Forty of these a year join the castors to the welded steel base of a wheeled fall guard, four to each guard.

Take the face that the castor screws up against as the datum. The castor has an M12 stem, 25 mm long, and a flat head 48 mm across. A rail of 32 x 5 mm steel tube meets the socket from the side, with its axis 35 mm above the datum. The tube's end is cut to fit round the socket and welded all round, and the base is then coated.

When the guard catches a falling wearer, a front castor pushes up with 0.85 kN. The wheel trails, so this acts 33 mm off the stem's axis, in any direction. Clinic floors are mopped, and water must not get into the rail through the socket. Castors are replaced now and then.

A plain turned slug of S235 does this, and it welds readily to the rail. I make it 36 mm in diameter. That is wider than the 32 mm tube, so the shaped end of the tube lands on it, all but the outer 1 mm of wall at each side, where the weld fills a gap of up to 1.8 mm.

The wide face also steadies the castor. 0.85 kN at 33 mm is 28 N m. Over the face's 17 mm radius, inside the chamfer, that makes 1.65 kN at its edge. The wheel's own push gives 0.85 kN of this and the tightened stem holds the other 0.8 kN, so the stem itself hardly bends.

The length is 57 mm. The tube covers it from 19 to 51 mm above the face, which leaves 6 mm over the tube, 4.5 mm of it straight for the weld and the rest chamfer, and more below.

The M12 thread is 28 mm deep, for a 25 mm stem, and the drill stops at 33 mm. The hole is blind, so no water passes up into the rail. Around the thread 12 mm of steel remain, enough to weld beside.

Both ends are chamfered. It is turned, tapped and parted off from bar.

The part in build123d (millimetres):

```python
"""Castor socket."""

import math
from build123d import *

PITCH = {2: 0.4, 3: 0.5, 4: 0.7, 5: 0.8, 6: 1, 8: 1.25, 10: 1.5, 12: 1.75, 16: 1.5}
CASTOR_STEM = (12, 25)
CASTOR_SOCKET = (36, 57)
DOWN = (Align.CENTER, Align.CENTER, Align.MAX)


def below(points, z):
    return [Location((x, y, z), (180, 0, 0)) for x, y in points]


def bore(d, depth):
    Cylinder(d / 2, depth, align=DOWN, mode=Mode.SUBTRACT)


def tap_depth(d, thread):
    """How deep the tap drill goes for a blind thread."""
    return thread + 3 * PITCH[d]


def blind_thread(d, thread):
    bore(d, thread)
    bore(d - PITCH[d], tap_depth(d, thread))


def chamfered(profile):
    """The corners of a profile; a third number breaks that corner."""
    points = []
    for before, here, after in zip(profile[-1:] + profile[:-1], profile, profile[1:] + profile[:1]):
        if len(here) == 2:
            points.append(here)
            continue
        for other in (before, after):
            share = here[2] / math.dist(here[:2], other[:2])
            points.append(tuple(a + (b - a) * share for a, b in zip(here[:2], other[:2])))
    return points


def half_section(profile):
    """The sketch of a turned piece, from (radius, z) corners."""
    with BuildSketch(Plane.XZ) as section:
        with BuildLine():
            Polyline(*chamfered(profile), close=True)
        make_face()
    return section.sketch


SOCKET_PROFILE = [(0, 0), (CASTOR_SOCKET[0] / 2, 0, 1), (CASTOR_SOCKET[0] / 2, CASTOR_SOCKET[1], 1.5), (0, CASTOR_SOCKET[1])]
SOCKET_THREAD = CASTOR_STEM[1] + 3

with BuildPart() as socket:
    revolve(half_section(SOCKET_PROFILE), Axis.Z)
    with Locations(*below([(0, 0)], 0)):
        blind_thread(CASTOR_STEM[0], SOCKET_THREAD)

result = socket.part
```
